- Short link between the shoulder shell and the elbow of a toy robot; one shape must do for both arms.
- Shoulder end: a socket for a press-in pin of 3.2 mm, 4 mm deep. Take this pin's axis as the datum. The shell's slot is 4.0 mm wide, runs 10.2 mm above the pin and is open below and outward. Its floor is 2.2 mm from the arm's centre line.
- Elbow end: axis parallel to the pin, 12.5 mm below it. Two cheeks turn there, 4.7 mm apart and 8.8 mm over their outer faces, with eyes for a 3 mm pin. Each cheek belongs to one half of the elbow, and the halves are pressed together from either side of the arm. One eye is sprung and grips.
- The elbow bends about 97° and resists with about 2.4 mN m.
- 400,000 a year; dry, up to 40 °C.

Both pins lie the same way, so I put them in one plane and let the mould part there. The piece then opens front and back without slides, in ABS, and is the same for either side when turned round.

The body is a bar 4.4 mm wide and 3.6 mm thick. It leaves 0.15 mm beside each cheek and 0.2 mm on each side in the shoulder's slot, whose walls keep the arm from turning on its pin. The top ends 9 mm above the pin, inside the slot.

The shoulder pin is 3.2 mm across and stands 4 mm out of the inner face. The elbow is a 3 mm cross pin, 8.8 mm long, flush with the cheeks. All pin ends have a 0.3 mm lead-in. A narrow slot through the bar between the two joints thins the section, and the bar's rims are rounded by 0.5 mm for small hands.

The model, in build123d:

```python
"""Upper arm. Lies in the shoulder's slot on its side pin; the cross pin at its foot is the elbow."""

import math
from build123d import *

DRAFT = 1.0
LEAD_IN, BLEND = 0.3, 0.5
ARM_WIDTH = 4.4
ARM_T = 3.6
ARM_PIN_D = 3.2
ARM_PIN_LENGTH = 4
ARM_TOP_Z, ELBOW_Z, ELBOW_PIN_D = 9, -12.5, 3
ELBOW_HALF_WIDTH = 4.4


def polar(radius, angle):
    return radius * math.cos(math.radians(angle)), radius * math.sin(math.radians(angle))


def turned(point, angle, about=(0, 0)):
    """A point of an outline, turned about the origin and then moved to about."""
    c, s = polar(1, angle)
    return (about[0] + point[0] * c - point[1] * s, about[1] + point[0] * s + point[1] * c, *point[2:])


def slope(angle):
    return math.tan(math.radians(angle))


def box(u0, u1, v0, v1, radius=0):
    return [(u0, v0, radius), (u1, v0, radius), (u1, v1, radius), (u0, v1, radius)]


def slot(a, b, width):
    """Outline of a round-ended slot between two centres."""
    length, angle = math.dist(a, b), math.degrees(math.atan2(b[1] - a[1], b[0] - a[0]))
    return [turned(p, angle, a) for p in box(-width / 2, length + width / 2, -width / 2, width / 2, width / 2)]


def across(axis, at):
    """The sketch plane square to an axis."""
    return {"X": Plane.YZ.offset(at), "Y": Plane.XZ.offset(-at), "Z": Plane.XY.offset(at)}[axis]


def contour(outline, inset=0):
    """The face inside an outline, with every side drawn in by inset."""
    spots = [Vector(p[0], p[1]) for p in outline]
    ways = [(b - a).normalized() for a, b in zip(spots, spots[1:] + spots[:1])]
    hand = math.copysign(1, sum(a.cross(b).Z for a, b in zip(spots, spots[1:] + spots[:1])))
    corners = []
    for k, (spot, given) in enumerate(zip(spots, outline)):
        before, after = ways[k - 1], ways[k]
        bend = math.atan2(before.cross(after).Z, before.dot(after))
        inward = Vector(0, 0, hand).cross(before + after) / (1 + before.dot(after))
        radius = max(given[2] - inset * math.copysign(1, bend * hand), 0.2) if given[2:] and given[2] else 0
        corners.append((spot + inward * inset, before, after, bend, radius))
    edges, ends = [], []
    for spot, before, after, bend, radius in corners:
        reach = radius * math.tan(abs(bend) / 2)
        middle = spot + (after - before).normalized() * radius * (1 / math.cos(bend / 2) - 1)
        ends.append((spot - before * reach, middle, spot + after * reach, radius))
    for (first, middle, last, radius), following in zip(ends, ends[1:] + ends[:1]):
        if radius:
            edges.append(Edge.make_three_point_arc(first, middle, last))
        if (following[0] - last).length > 1e-5:
            edges.append(Edge.make_line(last, following[0]))
    return Face(Wire(edges))


def skin(axis, levels, smooth=False, mode=Mode.ADD):
    """Lofts through levels of (place on the axis, outline, inset)."""
    loft([across(axis, at) * contour(outline, inset) for at, outline, inset in levels], ruled=not smooth, mode=mode)


def pad(axis, outline, start, end, draft=0, edge=0, inset=0, mode=Mode.ADD):
    """Extrudes an outline from start to end, narrowing by the draft, with a chamfer of edge round its end."""
    way, taper = math.copysign(1, end - start), abs(end - start) * slope(draft)
    if draft or edge:
        chamfered = [(end - way * edge, outline, inset + taper)] if edge else []
        skin(axis, [(start, outline, inset), *chamfered, (end, outline, inset + taper + edge)], mode=mode)
    else:
        extrude(across(axis, start) * contour(outline, inset), abs(end - start), getattr(Axis, axis).direction * way, mode=mode)


def cushion(axis, levels, radius, ends=(-1,), smooth=False):
    """A loft through levels, with the rims of these ends rounded."""
    with BuildPart() as part:
        skin(axis, levels, smooth)
        way = getattr(Axis, axis)
        flats = [f for f in part.faces().filter_by(way) if any(abs(f.center().dot(way.direction) - levels[k][0]) < 1e-4 for k in ends)]
        fillet([edge for flat in flats for edge in flat.edges()], radius)
    add(part.part)


def soft_slab(axis, outline, half, radius, draft=DRAFT):
    """A pad that narrows both ways from the mid-plane, with both rims rounded."""
    cushion(axis, [(at, outline, abs(at) * slope(draft)) for at in (-half, 0, half)], radius, (0, -1))


def pocket(axis, outline, start, end, draft=0, edge=0, inset=0):
    pad(axis, outline, start, end, draft, edge, inset, Mode.SUBTRACT)


def spin(axis, at, profile, mode=Mode.ADD):
    """Revolves a profile of (radius, place on the axis) about the line through at."""
    plane, way = across(axis, 0), getattr(Axis, axis).direction
    origin = plane.from_local_coords(at)
    revolve(Plane(origin, x_dir=plane.x_dir, z_dir=plane.x_dir.cross(way)) * contour(profile), Axis(origin, way), mode=mode)


def post(axis, at, d, start, end, draft=0, edge=0, mode=Mode.ADD):
    """A round boss or peg, d across at its start, with a lead-in of edge at its end."""
    way, tip = math.copysign(1, end - start), d / 2 - abs(end - start) * slope(draft)
    lead = [(tip, end - way * edge)] if edge else []
    spin(axis, at, [(0, start), (d / 2, start), *lead, (tip - edge, end), (0, end)], mode)


ORIGIN = (0, 0)

half = ARM_WIDTH / 2
outline = [(-half, ARM_TOP_Z), (0.4, ARM_TOP_Z, 1), (half, 3, 10), (half, ELBOW_Z - 2), (-half, ELBOW_Z - 2)]
with BuildPart() as part:
    soft_slab("Y", outline, ARM_T / 2, BLEND)
    pocket("Y", slot((0, ELBOW_Z + 3.6), (0, -5), 1.8), -ARM_T, ARM_T)
    post("X", ORIGIN, ARM_PIN_D, -half + 0.5, -half - ARM_PIN_LENGTH, edge=LEAD_IN)
    for side in (1, -1):
        post("X", (0, ELBOW_Z), ELBOW_PIN_D, 0, side * ELBOW_HALF_WIDTH, edge=LEAD_IN)

result = part.part
```
